Fitters hold a two-pole terminal jumper by this insulating part, which surrounds the rear of a copper fork 1.5 mm thick. Measure x forward from where the prongs emerge on top, z up from the fork's underside and y from its centreline.

- Fork: crossbar x = −9 to −4.5 mm, 11.8 mm wide; prongs 3.6 mm wide at y = ±4.1 mm, running forward and bending up 15° from x = 6 mm.
- Cover the prongs' undersides to at least x = 3 mm.
- A wire lies below a plane through x = 6.8, z = 0.1 mm that falls 15° toward the rear. Stay above it.
- A 1.5 mm wall stands between the prongs, back to x = −3 mm.
- Room: x from −12 mm, z up to 3.3 mm, width 16.4 mm.
- Pull on the fork: 60 N forward.
- Metal at 85 °C; flame class V-0.
- Yearly need: 500,000.

Moulding the part round the fork needs no catch: the plastic ahead of the crossbar, between the prongs, takes the 60 N at about 6.5 MPa in shear. Polyamide 6 in a V-0 grade stands the 85 °C metal.

The grip is 14.5 × 6.7 × 4.3 mm and leaves at least 1 mm over the crossbar. Ahead of it, two separate sleeves pass the wall, with 2.2 mm between them at the narrowest.

Under each prong a tongue runs to x = 3.6 mm. It thins from 1 mm to 0.3 mm, because at full thickness its end would cross the wire's plane. The 0.3 mm land still lets the mould fill to a defined edge.

Walls draft 1° from a parting plane at z = 0. One 1.3 mm hole over each prong is left by a pin that holds the fork down against the melt. The underside stays closed.

CAD program (CadQuery, mm):

```python
"""Back."""

import cadquery as cq

PITCH = 8.2
POLE_Y = (-PITCH / 2, PITCH / 2)
STRIP = 1.5
ROOT_W = 3.6
ROOT_L = 6  # from the sleeve to the bend
CORNER_R = 0.75
SPINE_L = 4.5
CROTCH_R = 1
COMB_W = PITCH + ROOT_W
DRAFT = 1
GRIP_L = 6.7
GRIP_W = 14.5
GRIP_WALL = 1.4
GRIP_CORNER_R = 1
GRIP_EDGE_R = 0.5
PANEL_L = 4.2
PANEL_W = 12.5
PANEL_R = 0.8
PANEL_DEPTH = 0.15
SLEEVE_L = 3.4
SLEEVE_W = 5.2
SLEEVE_WALL = 1
SLEEVE_CORNER_R = 0.7
SLEEVE_NOSE_R = 0.7
SLEEVE_EDGE_R = 0.2
PIN_D = 1.3
PIN_X = -2
TONGUE_L = 3.6
TONGUE_END = 0.3  # a land in place of a feather edge
TAPER_X = -0.9  # where the tongues begin and the ledges end
LEDGE_W = 0.4
PAD_L = 1.1
PAD_PROUD = 0.1
PAD_R = 0.3
PAD_TOP = 2
PAD_UNDER = 0.7
GRIP_X = -SLEEVE_L - GRIP_L / 2
PAD_X = GRIP_X - GRIP_L / 2 + PAD_L / 2
PAD_Y = -GRIP_W / 2 - PAD_PROUD


def make_comb():
    """The comb's flat part, up to the bends."""
    # Spine and roots
    spine = cq.Workplane("XY").center(GRIP_X, 0).rect(SPINE_L, COMB_W).extrude(STRIP)
    roots = (
        cq.Workplane("XY")
        .pushPoints([((GRIP_X + ROOT_L) / 2, y) for y in POLE_Y])
        .rect(ROOT_L - GRIP_X, ROOT_W)
        .extrude(STRIP)
    )
    return (
        spine.union(roots)
        .edges("|Z").edges(">>X[1]").fillet(CROTCH_R)
        .edges("|Z").edges("<X").fillet(CORNER_R)
    )


def rounded(x, y, length, width, radius):
    """A rectangle about (x, y) with rounded corners."""
    return cq.Sketch().push([(x, y)]).rect(length, width).reset().vertices().fillet(radius).reset()


def drafted(outline, height):
    """A block that rises or sinks from the parting plane by the height, with draft."""
    return cq.Workplane("XY").placeSketch(outline).extrude(height, taper=DRAFT)


def sleeve():
    """The far sleeve about its own middle, with its ledge, tongue and pin hole."""
    half, top = SLEEVE_W / 2, STRIP + SLEEVE_WALL
    flank = [(GRIP_X, LEDGE_W - half), (TAPER_X, -LEDGE_W - half)]
    body = rounded(GRIP_X / 2, 0, -GRIP_X, SLEEVE_W, SLEEVE_CORNER_R)
    ledge = cq.Sketch().polygon([*flank, (TAPER_X, 0), (GRIP_X, 0), flank[0]])
    tongue = cq.Sketch().polygon([*flank, (TONGUE_L, -half), (TONGUE_L, half), (GRIP_X, half), flank[0]])
    part = (
        drafted(body, top)
        .faces(">Z").edges().fillet(SLEEVE_EDGE_R)
        .union(drafted(ledge, STRIP))
        .union(drafted(tongue, -SLEEVE_WALL))
    )

    # Side profile: a rounded nose above, the tongue's taper below
    profile = (
        cq.Workplane("XZ", origin=(0, SLEEVE_W, 0))
        .polyline([
            (GRIP_X, -SLEEVE_WALL), (TAPER_X, -SLEEVE_WALL), (TONGUE_L, -TONGUE_END), (TONGUE_L, 0),
            (0, 0), (0, top), (GRIP_X, top),
        ])
        .close()
        .extrude(2 * SLEEVE_W)
        .edges("|Y").edges(">Z").edges(">X").fillet(SLEEVE_NOSE_R)
    )

    # Hole of the pin that holds the comb down in the mould; the underside is closed
    hole = (
        cq.Workplane("XY", origin=(PIN_X, 0, top))
        .circle(PIN_D / 2)
        .extrude(-SLEEVE_WALL, taper=DRAFT)
    )
    return part.intersect(profile).cut(hole)


def back_outside():
    """The back, parted at z = 0, with the comb's room still filled."""
    # Grip, with its recessed panel
    grip = rounded(GRIP_X, 0, GRIP_L, GRIP_W, GRIP_CORNER_R)
    panel = (
        cq.Workplane("XY", origin=(0, 0, STRIP + GRIP_WALL))
        .placeSketch(rounded(GRIP_X, 0, PANEL_L, PANEL_W, PANEL_R))
        .extrude(-PANEL_DEPTH)
    )
    back = (
        drafted(grip, STRIP + GRIP_WALL)
        .union(drafted(grip, -GRIP_WALL))
        .faces("<Z or >Z").edges().fillet(GRIP_EDGE_R)
        .cut(panel)
    )

    # Pad on the rear corner of the near end
    pad = rounded(PAD_X, PAD_Y + PAD_L / 2, PAD_L, PAD_L, PAD_R)
    back = back.union(drafted(pad, PAD_TOP).union(drafted(pad, -PAD_UNDER)))

    far = sleeve().translate((0, PITCH / 2, 0))
    return back.union(far).union(far.mirror("XZ"))


result = back_outside().cut(make_comb())
```
